A camera drone's rotors shake it at 107 Hz and above. Four of these mounts carry its camera pod of about 46 g, and four more its sensor board of about 7 g.

- Each joins two parallel plates, 0.8 to 1.15 mm thick and 4.0 mm apart, through a 4.0 mm hole in each.
- Both loads must float well below the shaking: under 75 Hz, or the mount amplifies instead of isolating.
- The pod can move 1.9 mm parallel to the plates before a separate stop catches it. The mount must stay in its holes until then.
- Fitted by hand, without glue or screws.
- Soft from 0 to 40 °C, for years.
- 800,000 a year.

The pod needs about 1 N/mm over four mounts to float near 25 Hz. A solid rubber plug of this size would be several times stiffer, so the damper is a hollow bellows with a 0.5 mm wall. It bulges to 7.0 mm between necks of 3.9 mm, and the wall bends rather than stretches. I estimate 22 to 29 Hz for the pod. The lighter board floats higher, at roughly 50 to 75 Hz, which may just reach the limit. Both are still to be tested.

Silicone keeps its softness over the temperature range. It is pressed in a mould that parts along the axis, round a core pin; the 2.9 mm bore runs right through, so the part strips off endwise. The shoulders are only 0.3 mm thick, so that the slot between each of them and the bellows, 0.65 mm deep, is 0.3 mm wide at its root. Shoulders of 0.5 mm would leave 0.1 mm there, and so thin an edge of mould steel would soon be damaged.

At each end a shoulder and a head, both 5.2 mm across, leave a groove 0.8 mm wide for the plate. The head tapers to its tip and is pulled through the hole, and its square back face then holds it. The groove fits the thinnest plate, which would have 0.2 mm of play in a groove of 1.0 mm and could rattle; the soft shoulder and head give way to the thicker plates, by up to 0.35 mm.

The part in CadQuery (millimetres):

```python
"""Damper. A hollow bellows, with a neck between a shoulder and a pull-through head at each end."""

import cadquery as cq

DAMPER_GAP, DAMPER_NECK, DAMPER_BELLY, DAMPER_HEAD, DAMPER_WALL = 4.0, 3.9, 7.0, 5.2, 0.5


def turned(profile):
    """A solid of revolution about z from (radius, z) corners."""
    return cq.Workplane("XZ").polyline(profile).close().revolve(360, (0, 0, 0), (0, 1, 0))


def damper_outline(wall=0.0):
    """The upper half of the damper's profile, as (radius, z) corners; with wall, that of the room inside it."""
    r, end, belly = DAMPER_NECK / 2 - wall, DAMPER_GAP / 2, DAMPER_BELLY / 2 - wall
    half = [(belly, 0.6 - 0.4 * wall), (belly - 0.35 + 0.4 * wall, 1.1 - 0.9 * wall), (r, end - 0.6 - 0.8 * wall)]
    if wall:
        return half + [(r, end + 3)]
    head = DAMPER_HEAD / 2
    # a thin shoulder, for a sturdy edge of mould steel beside it, and a groove as wide as the thinnest plate
    return half + [(r, end - 0.3), (head, end - 0.3), (head, end), (r, end), (r, end + 0.8), (head, end + 0.8), (head, end + 1.2), (r, end + 1.7)]


def damper_solid(wall=0.0):
    half = damper_outline(wall)
    half.append((0, half[-1][1]))
    return turned([(x, -z) for x, z in half[::-1]] + half)


result = damper_solid().cut(damper_solid(DAMPER_WALL))
```
